Under each motor of a drone sits a box with the motor's controller, and this part closes the box's top against water. From the motor's axis, with x outward, the box runs from x = -90 to 42 and is 56 mm wide with 4 mm corners, plus 11 mm round bosses at (±12, ±27), which 6.2 mm radii blend into its sides. M4 screws rise through those bosses into the motor, which stands on this part and pulls up with 265 N. M3 threads for closing the box lie at (37.5, ±23.5) and (-85.5, ±23.5). Three 7 mm sleeved pins pass at x = -27, y = -10, 0 and 10, through a 4 mm foam pad that lies on the controller 2.8 mm below. Two 12.5 mm capacitors stand through at (-77.5, ±7) under their own cover, which has a flange from x = -90 to -55, as wide as the box, round a hump of 31 x 37 mm centred at x = -72.5, with 1.5 mm walls. The year's need is 1,200.

Everything that meets this part is flat, so it is a flat plate: 2 mm of 6061-T6, laser-cut in one operation and anodised. The motor's screws clamp it between box and motor, so it passes their force in compression and needs no ribs.

Its outline follows the box, bosses included, so that the whole rim can be bedded on liquid gasket. The pins get 7.5 mm holes, 0.25 mm clear all round. The plate itself presses the foam from 4 to 2.8 mm, which seals round the pins without another part.

For the capacitors there is one opening of 24 x 32 mm with 3 mm corners. It clears them by at least 0.7 mm and leaves a flat border for the cover's flange. The screw holes are plain clearance holes, 4.5 mm for the motor and 3.4 mm for the lid.

The model, in build123d:

```python
"""Housing lid. It and the capacitors' cover are bedded on liquid gasket, which isn't drawn"""

import math
from build123d import *

UP = (0, 0, 1)
SIDES = (1, -1)
CLEAR = {3: 3.4, 4: 4.5, 5: 5.5, 6: 6.6, 8: 9}
HOUSING_FROM, HOUSING_TO, HOUSING_W, HOUSING_R = -90, 42, 56, 4
LID_SCREWS = [(x, s * 23.5) for x in (37.5, -85.5) for s in SIDES]
BASE_SCREWS = [(x, s * 27) for x in (12, -12) for s in SIDES]  # from below, so that the motor comes off whole
BASE_BOSS_D = 11
BASE_BOSS_BLEND = 6.2
LID_T = 2
PHASE_X, PHASE_Y, PHASE_HOLE = -27, (-10, 0, 10), 7.5  # the winding's three pins plug into the controller as the motor is set down
HUMP_X = -72.5
HUMP_L = 31
HUMP_W = 37
PHASE_PINS = [(PHASE_X, y) for y in PHASE_Y]


def housing_outline(start=HOUSING_FROM, end=HOUSING_TO):
    with BuildSketch() as sketch:
        with Locations(((start + end) / 2, 0)):
            RectangleRounded(end - start, HOUSING_W, HOUSING_R)
    return sketch.sketch


def housing_plan():
    """With the bosses of the motor's screws."""
    with BuildSketch() as sketch:
        add(housing_outline())
        with Locations(*BASE_SCREWS):
            Circle(BASE_BOSS_D / 2)
        fillet([v for v in sketch.vertices() if min(math.dist((v.X, v.Y), p) for p in BASE_SCREWS) < BASE_BOSS_D and abs(abs(v.Y) - HOUSING_W / 2) < 0.01], BASE_BOSS_BLEND)
    return sketch.sketch


with BuildPart() as part:
    with BuildSketch():
        add(housing_plan())
        with Locations(*BASE_SCREWS):
            Circle(CLEAR[4] / 2, mode=Mode.SUBTRACT)
        with Locations(*LID_SCREWS):
            Circle(CLEAR[3] / 2, mode=Mode.SUBTRACT)
        with Locations(*PHASE_PINS):
            Circle(PHASE_HOLE / 2, mode=Mode.SUBTRACT)
        with Locations((HUMP_X, 0)):  # the controller's capacitors stand through
            RectangleRounded(HUMP_L - 7, HUMP_W - 5, 3, mode=Mode.SUBTRACT)
    extrude(amount=LID_T, dir=UP)

result = part.part
```
